A toy's upright gearmotor drives a horizontal shaft through a bevel pair. This part holds the two shafts in line on the motor. Zero is the motor's top face on its axis, with Y along the horizontal shaft.

- Both shafts are acetal cross axles, 4.78 mm across. One rises on the motor axis at 296 rpm, the other crosses it at z = 20.1 at 178 rpm.
- The pinion's back is at z = 8.2. The gear, 21.6 mm across, has its back at y = -7.9.
- Pulleys on the horizontal shaft start at y = ±12.1.
- The motor face has two holes, 4.9 mm across and 7.5 mm deep, at y = ±8.

Belts pull the shaft down with 18 N in all. With the wheels held, the gears push it fore or aft with about 10 N. No lubrication, and it must come off by hand. 50,000 a year.

Two crossing shafts and a pinion between them lead to a fork: an 8 mm base for the upright shaft and two cheeks, each 3.8 mm thick and 16.2 mm apart, for the other. That leaves 0.2 mm beside both gear backs and beside the pulleys. The shafts run dry in 4.9 mm holes, so I use PA6, which slides well on acetal. Moulding it in one piece fixes both axes together.

The belts hold the fork down, so its two pegs need only a light grip. They are slit, and 4.99 mm across in a band near their tips, against 4.9 mm holes. They also take the push: at most 10 N x 20.1 mm = 201 N mm over two slit sections of 6.2 mm³ each, about 16 MPa.

The mould parts through both shafts. Slides form the bearing holes and two blind side holes that core the thick base.

CAD program (CadQuery, mm):

```python
"""Gear bracket. A fork on the motor's face (z = 0) that bears the output axle and the cross shaft."""

import math
import cadquery as cq

PITCH = 8
HOLE_D = 4.9
CBORE_D, CBORE_DEPTH = 6.2, 0.8
BEAM_W, BEAM_T = 7.4, 7.8
PLAY = 0.1  # a piece stands this far inside its cell of the grid
DRAFT = 0.7
PIN_D = 4.8
SLIT_W = 1.2
WHEEL_R = 31
AXLE_Z = WHEEL_R
CROSS_Z = AXLE_Z + 8 * PITCH
HALF_T = PITCH / 2 - 2 * PLAY
PEG_L, PEG_GRIP, PEG_BAND = 7, 0.09, 2.5  # slit pegs that grip near their tips; the belts hold them down
MOTOR_Z = AXLE_Z - PITCH
MOTOR_TOP = 51.9
SIDES = (-1, 1)


def drafted(width, height, z, draft):
    """A block across the beam that stands on z at x = 0 and narrows towards both faces by the draft."""
    lean = 2 * BEAM_W / 2 * math.tan(math.radians(draft))
    return (
        cq.Workplane("YZ", origin=(0, 0, z + height / 2))
        .rect(width, height)
        .workplane(offset=BEAM_W / 2)
        .rect(width - lean, height - lean)
        .loft(ruled=True)
        .mirror("YZ", union=True)
    )


def side_holes():
    """Pin holes along Y with a counterbore at the outer end only; their other ends are blind in the base."""
    level = cq.Workplane("XZ", origin=(0, 0, PITCH / 2))
    hole = level.workplane(offset=PITCH / 2).circle(HOLE_D / 2).extrude(PITCH)
    cbore = level.workplane(offset=PITCH + BEAM_T / 2 - CBORE_DEPTH).circle(CBORE_D / 2).extrude(1)
    return hole.union(cbore).mirror("XZ", union=True)


def peg():
    """A slit peg that points down from z = 0, with its root 0.2 inside the base."""
    pin_r, grip_r = PIN_D / 2, (HOLE_D + PEG_GRIP) / 2
    slit = cq.Workplane("XY", origin=(0, 0, -0.5 - PEG_L)).box(
        PITCH, SLIT_W, PEG_L, centered=(True, True, False)
    )
    return (
        cq.Workplane("XZ")
        .polyline(
            [
                (0, 0.2),
                (pin_r, 0.2),
                (pin_r, PEG_BAND - PEG_L),
                (grip_r, PEG_BAND - PEG_L),
                (grip_r, 0.5 - PEG_L),
                (HOLE_D / 2 - 0.4, -PEG_L),
                (0, -PEG_L),
            ]
        )
        .close()
        .revolve(360, (0, 0), (0, 1))
        .cut(slit)
    )


half, eye_z = 1.5 * PITCH - PLAY, CROSS_Z - MOTOR_Z - MOTOR_TOP

bracket = drafted(2 * half, eye_z + BEAM_W, 0, DRAFT)
bracket = bracket.cut(drafted(2 * (half - HALF_T), eye_z, PITCH, -DRAFT))
bracket = bracket.intersect(
    cq.Workplane("XZ").slot2D(2 * eye_z + BEAM_W, BEAM_W, 90).extrude(half, both=True)
)
bracket = bracket.cut(
    cq.Workplane("XZ", origin=(0, 0, eye_z)).circle(HOLE_D / 2).extrude(half + 0.5, both=True)
)
bracket = bracket.cut(cq.Workplane("XY").circle(HOLE_D / 2).extrude(PITCH + 1, both=True))
bracket = bracket.cut(side_holes())
for y in SIDES:
    bracket = bracket.union(peg().translate((0, y * PITCH, 0)))

result = bracket
```
